This part joins a strain wave gear's flexible cup to the swinging body of a robot wrist. Levels run along the joint's axis from the wrist's middle plane.

- Swing body: flat face at 17, spigot 55.96 mm across and 3 high, wall 6 thick. No screws between 120° and 240°, where a bevel gear stands.
- That gear is 48.4 mm across and turns about a radial axis in the middle plane, its rim 20.8 mm off our axis. Its back edge is 40.6 mm across and 25.5 mm off our axis.
- Crossed roller bearing: 70 bore, 8 wide, starting at 19; both sides of its inner ring must be held.
- A 2 mm clamp washer lies on the bearing, then the cup: 40 bore, 3.5 thick, twelve 4.5 holes on a 62 circle.
- Ball bearing 10 x 22 x 6 of the input shaft, from 29.5 to 35.5.

Peak torque is 140 N·m, reversing. Everything must run true to one axis, in grease. 60 a year.

Four neighbours share one axis, so I turn the hub from 42CrMo4 and grind its seats.

It runs from level 17 to 35.5. A 74 mm shoulder backs the bearing, whose seat is 70.01 mm. The seat ends at 27, so a ring of exactly 8 mm stands 0.01 mm proud and the clamp washer nips it. Rings come up to about 0.1 mm narrower, and the washer would then miss them. So each ring is measured, and the face at 27 is ground down until the ring stands 0.01 mm proud. A 39.99 mm boss centres the cup and holds the small ball bearing in a 21.99 mm bore.

The underside is hollow for the bevel gear. At level 17 the gear's rim lies √(17.2² + 20.8²) = 27 mm off the axis, and its back edge √(11.1² + 25.5²) = 27.8 mm. There the recess is 56 mm wide, with a 0.5 mm lead-in at its mouth, so, measured from the wrist's centre, the gear clears its wall by √(28² + 17.5²) - √(20.3² + 25.5²) = 0.4 mm. It also takes the spigot. Higher up it narrows to 50 mm and ends at level 25, 0.8 mm above the gear. The tightest spot is the step between the two widths, at level 20.5: the gear's back edge reaches level 40.6 / 2 = 20.3 right under it, which leaves 0.2 mm. So the step may be cut up to 0.2 mm higher than drawn, but never lower.

Twelve M4 threads for the cup and nine for the swing body alternate on the 62 mm circle; the nine leave the gear's side free. At 4 kN each, the nine hold 9 x 4,000 x 0.15 x 0.031 = 167 N·m by friction, above the 140, but only with clean, dry faces. In grease I count on 0.10, which leaves 112 N·m, too little. So the screws must be class 12.9, drawn up to 6.5 kN each: 9 x 6,500 x 0.10 x 0.031 = 181 N·m.

The model, in OpenSCAD:

```openscad
// Bend hub. Its z = 0 is level 17, the face on the swing body; z runs up the levels, and the bevel gear stands toward -x.

$fn = 192;

SEAT = 0.01;  // goes on the ground bearing journal, k5; comes off the cup's boss and the small bearing's bore
NIP = 0.01;  // a clamped bearing ring stands so far proud of its seat
DRUM_PILOT = [56, 20];
HUB_START = 17;
HUB_FACE = 27;
WAVE_START = 29.5;
CROSSED_ROLLER = [70, 86, 8];
RING_SHOULDERS = [74, 81];
OUTPUT_BEARING = HUB_FACE - CROSSED_ROLLER[2] + NIP;
CUP_BORE = 40;
CUP_CIRCLE = 62;
CUP_SCREWS = 12;
CROWN_BORE = 19;
CROWN_BACK = 25;
CROWN_BOSS = [32, 35.5];
eps = 0.01;

// Steps that are given by their levels in the wrist.
function levelled(start, side) = [for (step = side) [step[0], step[1] - start]];

HUB_OUTSIDE = [[RING_SHOULDERS[0], OUTPUT_BEARING], [CROSSED_ROLLER[0] + SEAT, HUB_FACE], [CUP_BORE - SEAT, CROWN_BOSS[1]]];
HUB_RELIEF = [[DRUM_PILOT[0], 20.5], [50, CROWN_BACK]];  // round the bevel gear
HUB_INSIDE = [each HUB_RELIEF, [CROWN_BORE, WAVE_START], [22 - SEAT, CROWN_BOSS[1]]];

function polar(radius, angle) = [radius * cos(angle), radius * sin(angle)];

// Spots on a bolt circle; they straddle x unless a start angle is given.
function circle_of(diameter, count, start = undef) =
    let (first = is_undef(start) ? 180 / count : start)
    [for (k = [0:count - 1]) polar(diameter / 2, first + 360 * k / count)];

module bore(diameter, start, end, spots = [[0, 0]]) {
    for (spot = spots)
        translate([spot[0], spot[1], start - eps])
            cylinder(d = diameter, h = end - start + 2 * eps);
}

// Whether step k stands out from its neighbour n.
function stands_out(steps, k, n, way, edge) =
    n < 0 || n >= len(steps) || way * (steps[k][0] - steps[n][0]) > 3 * edge;

// Points [r, z] along turned steps from z = 0, with a lead-in on each edge that stands out.
function stepped(steps, inside = false, edge = 0.5) =
    let (way = inside ? -1 : 1)
    [for (k = [0:len(steps) - 1])
        let (
            r = steps[k][0] / 2,
            start = k == 0 ? 0 : steps[k - 1][1],
            end = steps[k][1],
            first = stands_out(steps, k, k - 1, way, edge),
            last = stands_out(steps, k, k + 1, way, edge)
        )
        each concat(
            first ? [[r - way * edge, start], [r, start + edge]] : [[r, start]],
            last ? [[r, end - edge], [r - way * edge, end]] : [[r, end]]
        )
    ];

function reversed(points) = [for (k = [len(points) - 1:-1:0]) points[k]];

module turned(outside, inside) {
    rotate_extrude()
        polygon(concat(stepped(outside), reversed(stepped(inside, true))));
}

function drum_screws() =
    let (spots = circle_of(CUP_CIRCLE, CUP_SCREWS, -120))
    [for (k = [0:8]) spots[k]];  // none under the mitre gear

difference() {
    turned(levelled(HUB_START, HUB_OUTSIDE), levelled(HUB_START, HUB_INSIDE));
    bore(4, 0, HUB_FACE - HUB_START, concat(circle_of(CUP_CIRCLE, CUP_SCREWS), drum_screws()));
}
```
